Lab hose of 10 mm bore has to push onto a vacuum pump's port and hold there. The port is a G1/8 thread (9.73 × 0.907 mm), 21.5 mm deep in soft PTFE, with a flat 19 mm across round its mouth, sunk up to 5.6 mm into the round side of the pump's head; the fitting must seal from vacuum to 1 bar gauge, and must not throttle gas that also passes a 5 mm valve seat. Pushing the hose on takes up to 60 N and pulling it off up to 80 N, acid and solvent vapour runs through, and 4,000 are needed a year.

PVDF stands most of these vapours and, unlike PTFE, can be injection moulded with its thread formed in the tool.

The thread is 20 mm long, nearly the port's full depth, because the PTFE round it is soft. It goes in with PTFE tape. The collar is hollowed from below, so that only a land about 0.9 mm wide round the thread bears on the port's face and bites into it. The hollow also splits the collar's 5.5 mm of plastic into an inner wall of about 2.9 mm and an outer one of 1.2 mm at the flats; they aren't even, but sink less than a solid collar. The collar is a 17 mm hexagon for a spanner.

Two barbs of 11.5 mm on a 10 mm stem stretch the hose by 15%. They rise steeply on the inner side and slope toward the tip, so the hose slides on more easily than off.

The bore is 6 mm at its narrowest, 28 mm² against the valve seat's 20. It widens by 0.6° toward both ends, since two core pins meet under the collar.

The part in FreeCAD (millimetres):

```python
"""Nozzle."""

import math
import FreeCAD as App
import Part
from FreeCAD import Vector

SLIM_DRAFT = 0.6
SPOT_D = 19
G18_D = 9.73
NOZZLE_THREAD = 20
NOZZLE_L, NOZZLE_HEX, NOZZLE_BORE, STEM_D, BARB_D, BARB_L = 29, 17, 6, 10, 11.5, 6  # for hose of 10 bore


def lean(height, angle):
    return height * math.tan(math.radians(angle))


def turned(*profile):
    """A solid of revolution about z, from its (radius, z) corners."""
    points = [Vector(r, 0, z) for r, z in profile]
    face = Part.Face(Part.makePolygon(points + points[:1]))
    return face.revolve(Vector(0, 0, 0), Vector(0, 0, 1), 360)


def nozzle_pins():
    """The bore, narrowest under the collar, where its two core pins meet."""
    return [Part.makeCone(NOZZLE_BORE / 2, NOZZLE_BORE / 2 + lean(length, SLIM_DRAFT), length, Vector(0, 0, 0), Vector(0, 0, side))
            for length, side in ((NOZZLE_THREAD, -1), (NOZZLE_L, 1))]


def collar_hollow():  # leaves a narrow land round the thread, which seals in the PTFE
    return turned((5.8, 0), (SPOT_D / 2, 0), (SPOT_D / 2, 0.8), (7.3, 0.8), (7.1, 9), (6, 9))


collar, cone, stem, barb = 8, 13, STEM_D / 2, BARB_D / 2

hex_r = NOZZLE_HEX / 2 / math.cos(math.radians(30))
corners = [Vector(hex_r * math.cos(math.radians(a)), hex_r * math.sin(math.radians(a)), 0) for a in range(30, 390, 60)]
nozzle = Part.Face(Part.makePolygon(corners + corners[:1])).extrude(Vector(0, 0, cone))
nozzle = nozzle.common(turned((0, 0), (SPOT_D / 2 - 0.2, 0), (SPOT_D / 2 - 0.2, collar), (stem, cone), (0, cone)))
nozzle = nozzle.fuse(turned(
    (0, -NOZZLE_THREAD), (G18_D / 2 - 0.6, -NOZZLE_THREAD), (G18_D / 2, 0.6 - NOZZLE_THREAD), (G18_D / 2, 1), (stem, 1),
    (stem, NOZZLE_L - 2 * BARB_L), (barb, NOZZLE_L - 2 * BARB_L + 0.5),
    (stem, NOZZLE_L - BARB_L), (barb, NOZZLE_L - BARB_L + 0.5), (stem - 0.3, NOZZLE_L), (0, NOZZLE_L))).removeSplitter()
for tool in [*nozzle_pins(), collar_hollow()]:
    nozzle = nozzle.cut(tool)

result = nozzle.removeSplitter()
Part.show(result)
```
